A hollow rubber tyre on a toy-sized car needs a soft filling, so that the tread doesn't fold in when the car is put down hard (up to 150 N on one wheel). Two equal pieces sit side by side in each tyre; 4,000 a year.

- The rim's seat inside is Ø54.4.
- The tyre's beads leave a space 20 mm wide between them.
- The tyre's inner surface is 38.3 mm from the axle at mid-width and 37.0 mm at the edges of that space.
- The pieces are stretched over a Ø60 rim flange before the tyre goes on.
- The space is closed and dry.

A flat ring is enough here, and it can be cut from foam sheet with a steel-rule die, hole and outline in one stroke. Moulding a shaped filling would add a tool for something that nobody sees.

Each ring is 10 mm thick, so a pair fills the 20 mm between the beads. The hole is 54.4 mm, the same as the rim's seat, and the foam stretches easily over the 60 mm flange.

The outside is 74 mm. Its outer corners just touch the tyre at the edges of the space, while 1.3 mm stays free under the middle of the tread. So the tread gives a little in normal rolling and meets the foam in a knock. A larger ring would be crushed at its corners and push the tyre out of shape.

CAD program (build123d, mm):

```python
"""Foam ring."""

from build123d import *

FOAM_D, FOAM_T = 74, 10
SEAT_D = 54.4

with BuildPart() as ring:
    with BuildSketch():
        Circle(FOAM_D / 2)
        Circle(SEAT_D / 2, mode=Mode.SUBTRACT)
    extrude(amount=FOAM_T)

result = ring.part
```
